Upper housing of a small folding quadcopter. Datum (mm): ground, midway between the rotors; nose −y, z up.
- Battery drops in from above: y −56.5 to 67.7, z 26 to 48; never reversed.
- Contact bar 25.4 x 3 at y 61.5, through the battery's floor; its blades reach z 32.3.
- Two sliding catches, 18 wide, at y 0, z 23–26, through the sides; ears 21.8 wide guide them under the battery's floor, and springs 3 across push them out; keeper screws (0,±5.5), z 21.5.
- Main board: seat z 19; screws (±13.3,65.6), (0,±22), (±4,−48).
- Hinge yokes: screws (±5.5,±54.5), seat z 16.5.
- Cage lugs, radius 4.3 about x ±13.5, z 13.2, |y| 31–52. Above z 20 each presses inward at x ±19.9 with 18 N.
- Bottom cover: seam z 10; screws (±15,±15.5), z 11; (±13.5,76), z 40.8.
- Nose frame: screws (±14.5,−79.5), z 40.8.
- Tilting camera in the nose: 18.6 wide, top z 23.
- Light strip, 1.6 wide, over the nose's top edge.
- Cages begin at x ±22.5.
- 30,000 yearly.

Almost everything bolts to this housing, so I make it one ABS moulding: at 30,000 a year one tool replaces many brackets. The outer walls are 1.2 mm with 0.6° of draft, and the body is 40 mm wide, which leaves 2.5 mm to each cage.

The battery's floor is a 1.3 mm deck between two towers. Grooves in the towers guide the pack's ends. A 1.2 mm rib on the nose tower, up to z 43, blocks a reversed pack well above the contacts.

Each lug pushes inward with 18 N just above z 20. Three cross ribs per lug pair, 1.4 mm wide, hang from the deck to z 20.4 and carry the push across to the opposite lug, so the thin side wall does not have to bend.

Board, yoke and cover bosses hang from the deck. The ones under the roof are only 3.4 mm across and cored right up to it, which leaves a 1.1 mm wall standing on the 1.2 mm roof. The usual limit is about 0.7 mm, so faint rings may still sink into the visible top; a fine spark texture there hides them. The openings for catches, lugs, camera and light strip are placed so that the core shuts on the cavity through them. The upright edges where steel slides on steel lean 3.5°: moulding practice asks for at least 3°, and with straight edges, or the outer walls' 0.6°, the tool would wear and flash there. Each opening keeps its size at its closed end and widens toward its open end, by 0.6 mm a side at the lugs, 0.8 mm at the camera and 0.2 mm at the catches and the light strip. At the seam this leaves a gap of 0.9 mm beside each lug and 1.5 mm beside the camera. I ask the light strip's designer for the same taper on its sides and back, from 1.6 mm wide at z 44 to 2.1 mm at the top; a straight strip fits too, but shows a gap of 0.3 mm a side there.

The part in CadQuery (millimetres):

```python
"""Spine shell."""

import math
import cadquery as cq

BOTH = (1, -1)
WALL = 1.2  # shells and covers
DRAFT = 0.6  # degrees, on long faces
SHUT_OFF = 3.5  # degrees, of edges along which one mould half shuts on the other
CORNER_R, NOOK_R, ROOT_R = WALL / 2, 0.4, 0.35  # inside corners of mouldings: between walls, where room is tight, and at the roots of ribs and bosses
HINGE_Z = 13.2
TILT_Y = -90
KEEPER_SCREW = (1.4, 3.5)
PILOT = 1.25
PILOT_DEPTH = 6
BOSS_D = 3.8
SMALL_PILOT = 1.05
SMALL_BOSS_D = 3.2
LUG_Y = (31, 52)
LUG_R = 4.3
LUG_TOP = HINGE_Z + LUG_R
LUG_PLAY = 0.3
LUG_NOTCH_TOP = 20
YOKE_SCREW, YOKE_BOSS_D, YOKE_SOCKET = (5.5, 54.5), 4.3, 1
SPINE_R, SPINE_HALF = 20, 80
SEAM_Z = 10
SHOULDER_Z = 46.8
SPINE_TOP = 48
TOP_BEVEL = 2
ROOF_Z = SPINE_TOP - WALL
BAY_Z, BAY_Y = 26, (-56.5, 67.7)
DECK_Z = BAY_Z - 1.3
RAIL_L, RAIL_X, GROOVE_L, GROOVE_X = 3.5, 16.3, 1.8, 17.5  # the battery's T-shaped ends run in these
LABEL_X, LABEL_Y, LABEL_DEPTH = 16.5, (-51, 57.5), 0.15
LIGHT_W = 1.6
LIGHT_Y = -94
LIGHT_Z = 44
NOTCH_X = 10
NOTCH_TOP = 23.7
HOLD_SCREWS, TAIL_SCREWS = ([(s * x, y) for x, y in row for s in BOTH] for row in (((15, -15.5), (15, 15.5)), ((13.5, 76),)))  # of the bottom cover
BELLY_POST_Z = 11
ROOF_BOSS_D, ROOF_BOSS_Z = 3.4, ROOF_Z - PILOT_DEPTH  # short and cored to the roof, to keep sinks faint
CROSS_RIBS, CROSS_RIB_W, CROSS_RIB_Z, BOSS_RIBS, BOSS_RIB_X = (32.5, 38, 43.5), 1.4, 20.4, (52.8, 56.2), 8.5  # behind the lugs' shoulders and through the yokes' bosses
KEY_W = 1.2
KEY_L = 2.4
KEY_TOP = 43
CONTACTS = 10
CONTACT_PITCH = 2.54
CONTACT_Y = 61.5
CONTACT_BAR_W = 3
CATCH_HALF = 9
CATCH_Z = 23.1
CATCH_EAR = 10.9
CATCH_PLAY = 0.08
CATCH_FOOT_Z = 21.6
CATCH_OPENING_X = 8.6
CATCH_SPRING_X = 0.6
KEEPER_Z = 21.5
KEEPER_SCREWS = ((0, 5.5), (0, -5.5))
FRAME_SCREWS = ((14.5, -79.5), (-14.5, -79.5))
BOARD_T = 1
MAIN_Z = 18
MAIN_SCREWS = ((13.3, 65.6), (-13.3, 65.6), (0, 22), (0, -22), (4, -48), (-4, -48))  # spans of 44 ring above 600 Hz; the rotors reach 270


def lean(height, angle=DRAFT):
    return abs(height) * math.tan(math.radians(angle))


def oval(radius, z, half):
    """A slot along y: two half circles, half to each side of the middle."""
    return cq.Workplane(origin=(0, 0, z)).slot2D(2 * (half + radius), 2 * radius, 90).val()


def ovals(rows, half):
    """A body through rows of (radius, z)."""
    return cq.Workplane(obj=cq.Solid.makeLoft([oval(r, z, half) for r, z in rows], True))


def pad(xs, ys, root, tip, draft=DRAFT):
    """A block or pocket that has these sizes at its root and narrows toward its tip."""
    (x0, x1), (y0, y1) = sorted(xs), sorted(ys)
    d = lean(tip - root, draft)
    return (
        cq.Workplane(origin=((x0 + x1) / 2, (y0 + y1) / 2, root))
        .rect(x1 - x0, y1 - y0)
        .workplane(offset=tip - root)
        .rect(x1 - x0 - 2 * d, y1 - y0 - 2 * d)
        .loft(ruled=True)
    )


def peg(at, d, root, tip):
    """A round boss or hole that is d across at its tip and widens toward its root."""
    return (
        cq.Workplane(origin=(*at, root))
        .circle(d / 2 + lean(tip - root))
        .workplane(offset=tip - root)
        .circle(d / 2)
        .loft(ruled=True)
    )


def corners(body, place, way=-1):
    """The edges in a place at which a body's faces meet at about a right angle: its inside corners, or with way = 1 its outside ones."""
    part = body.findSolid()
    found = []
    for edge in body.edges().vals():
        if not place(edge):
            continue
        sides = edge.ancestors(part, "Face").Faces()
        if len(sides) != 2:
            continue
        middle = edge.positionAt(0.5)
        a, b = (side.normalAt(middle) for side in sides)
        # a step up from one face and back behind the other ends in material only at an inside corner
        if a.cross(b).Length > 0.8 and part.isInside(middle + (a - b) * 0.01) == (way < 0):
            found.append(edge)
    return body.newObject(found)


def within(zs, xs=(-math.inf, math.inf)):
    """Picks edges by the height, and the place across, of their middles."""
    def place(edge):
        middle = edge.positionAt(0.5)
        return zs[0] <= middle.z <= zs[1] and xs[0] <= middle.x <= xs[1]
    return place


def level(*heights):
    """Picks edges that lie at one of these heights."""
    return lambda edge: any(all(abs(edge.positionAt(u).z - z) < 0.01 for u in (0, 0.5, 1)) for z in heights)


def span(half, middle=0):
    return middle - half, middle + half


def sided(side, values):
    return tuple(side * v for v in values)


SHOULDER_R = SPINE_R - lean(SHOULDER_Z - SEAM_Z)
SPINE_OUTSIDE = ((SPINE_R, SEAM_Z), (SHOULDER_R, SHOULDER_Z), (SHOULDER_R - TOP_BEVEL, SPINE_TOP))
SPINE_INSIDE = ((SPINE_R - WALL, SEAM_Z), (SHOULDER_R - WALL, SHOULDER_Z - 0.6), (SHOULDER_R - WALL - 1, ROOF_Z))
BAY_ENDS = ((BAY_Y[0], 1), (BAY_Y[1], -1))
CONTACT_HALF = CONTACTS * CONTACT_PITCH / 2


def bay_plan(z, shrink):
    """The battery's outline with its T-shaped ends, drawn in by shrink."""
    half = [(x - shrink, y + way * (along + step * shrink)) for y, way in BAY_ENDS
            for x, along, step in ((GROOVE_X, 0, 1), (GROOVE_X, GROOVE_L, -1), (RAIL_X, GROOVE_L, -1), (RAIL_X, RAIL_L, 1), (SPINE_R + 3, RAIL_L, 1))[::way]]
    return cq.Wire.makePolygon([cq.Vector(x, y, z) for x, y in half + [(-x, y) for x, y in half[::-1]]], close=True)


def spine_room():
    """The inside of the spine: a shallow hold under the bay, and the two towers."""
    room = ovals(SPINE_INSIDE, SPINE_HALF).cut(
        pad(span(SPINE_R + 3), (BAY_Y[0] - WALL - 0.3, BAY_Y[1] + WALL + 0.3), SPINE_TOP, DECK_Z)
    )
    return corners(room, within((DECK_Z - 0.1, SPINE_TOP)), 1).fillet(CORNER_R)


def bay():
    """The room for the battery, between the towers."""
    plans = [bay_plan(BAY_Z, 0), bay_plan(SPINE_TOP + 1, -lean(SPINE_TOP + 1 - BAY_Z))]
    room = cq.Workplane(obj=cq.Solid.makeLoft(plans, True))
    return corners(room, within((BAY_Z - 0.1, SPINE_TOP), (-SPINE_R, SPINE_R)), 1).fillet(NOOK_R)


def catch_opening(side):
    """What the bay's edge gives up to a catch."""
    return pad(sided(side, (CATCH_OPENING_X, SPINE_R + 1)), span(CATCH_HALF + 0.2), CATCH_Z - 0.1, BAY_Z + 1, -SHUT_OFF)  # through deck and side wall


def label_recess():
    recess = (
        cq.Workplane(origin=(0, sum(LABEL_Y) / 2, BAY_Z))
        .rect(2 * LABEL_X, LABEL_Y[1] - LABEL_Y[0])
        .extrude(-LABEL_DEPTH)
        .edges("|Z")
        .fillet(1.5)
    )
    for side in BOTH:
        recess = recess.cut(
            cq.Workplane(origin=(side * LABEL_X, 0, BAY_Z))
            .rect(2 * (LABEL_X - CATCH_OPENING_X + 1.2), 2 * CATCH_HALF + 3.5)
            .extrude(-LABEL_DEPTH)
            .edges("|Z")
            .fillet(1.5)
        )
    return recess


def make_spine_shell():
    inner = SPINE_R - WALL + 0.2
    shell = ovals(SPINE_OUTSIDE, SPINE_HALF).cut(bay()).cut(spine_room()).cut(label_recess())

    # key for the battery; ribs, and bosses for bottom cover, nose frame, yokes, main board and catch keeper
    shell = shell.union(pad(span(KEY_W / 2 + lean(KEY_TOP - BAY_Z)), (BAY_Y[0] - 0.6, BAY_Y[0] + KEY_L), BAY_Z - 0.2, KEY_TOP))
    ribs = [(end * y, inner + 0.1, CROSS_RIB_Z) for y in CROSS_RIBS for end in BOTH]
    ribs += [(end * y, half, MAIN_Z + BOARD_T + 0.3) for y in BOSS_RIBS for end, half in ((1, inner + 0.1), (-1, BOSS_RIB_X))]
    for y, half, tip in ribs:
        shell = shell.union(pad(span(half), span(CROSS_RIB_W / 2, y), DECK_Z + 0.3, tip))
    bosses = [((s * YOKE_SCREW[0], e * YOKE_SCREW[1]), YOKE_BOSS_D, DECK_Z, LUG_TOP - YOKE_SOCKET, PILOT_DEPTH + 1) for s in BOTH for e in BOTH]
    bosses += [(at, BOSS_D, DECK_Z, MAIN_Z + BOARD_T, PILOT_DEPTH - 0.4) for at in MAIN_SCREWS]
    bosses += [(at, BOSS_D, DECK_Z, BELLY_POST_Z, 2 * PILOT_DEPTH) for at in HOLD_SCREWS]
    bosses += [(at, ROOF_BOSS_D, ROOF_Z, ROOF_BOSS_Z, PILOT_DEPTH) for at in (*FRAME_SCREWS, *TAIL_SCREWS)]
    for at, d, root, tip, _ in bosses:
        shell = shell.union(peg(at, d, root + 0.3, tip))
    rib_on_boss = corners(shell, within((CROSS_RIB_Z, DECK_Z - 1), (-BOSS_RIB_X, BOSS_RIB_X)))
    shell = rib_on_boss.fillet(NOOK_R)
    for at in KEEPER_SCREWS:
        shell = shell.union(peg(at, SMALL_BOSS_D, DECK_Z + 0.3, KEEPER_Z))

    # guides for the catches and their springs
    for side in BOTH:
        shell = shell.union(pad(span(CATCH_OPENING_X - 1.2), sided(side, (1.7, 2.8)), DECK_Z + 0.3, KEEPER_Z))
        for end in BOTH:
            shell = shell.union(
                pad(sided(side, (CATCH_OPENING_X, inner)), sided(end, (CATCH_EAR + CATCH_PLAY, CATCH_EAR + WALL)), DECK_Z + 0.3, CATCH_FOOT_Z + 0.3, draft=0)
            )
    shell = corners(shell, level(DECK_Z, BAY_Z, ROOF_Z)).fillet(ROOT_R)
    for at, _, _, tip, depth in bosses:
        shell = shell.cut(peg(at, PILOT, tip, tip + depth))
    for at in KEEPER_SCREWS:
        shell = shell.cut(peg(at, SMALL_PILOT, KEEPER_Z, KEEPER_Z + KEEPER_SCREW[1]))
    shell = shell.union(pad(span(CATCH_SPRING_X), span(2.5), DECK_Z + 0.3, KEEPER_Z, draft=0))  # the springs' seat
    for side in BOTH:
        shell = shell.cut(catch_opening(side))
    shell = shell.cut(pad(span(CONTACT_HALF + 0.2), span(CONTACT_BAR_W / 2 + 0.2, CONTACT_Y), DECK_Z - 0.1, BAY_Z + 1, 0))
    for side in BOTH:
        for end in BOTH:
            lug_notch = pad(sided(side, (SPINE_R - 2, SPINE_R + 1)), sided(end, (LUG_Y[0] - LUG_PLAY, LUG_Y[1] + LUG_PLAY)), LUG_NOTCH_TOP, SEAM_Z - 1, -SHUT_OFF)
            shell = shell.cut(lug_notch)
    shell = shell.cut(pad(span(NOTCH_X), (-SPINE_HALF - SPINE_R - 1, TILT_Y - 3), NOTCH_TOP, SEAM_Z - 1, -SHUT_OFF))
    return shell.cut(
        pad(span(LIGHT_W / 2 + 0.1), (-SPINE_HALF - SPINE_R - 1, LIGHT_Y + 0.05), LIGHT_Z, SPINE_TOP + 1, -SHUT_OFF)  # the light strip is asked to taper alike; a straight one fits too
    )


result = make_spine_shell()
```
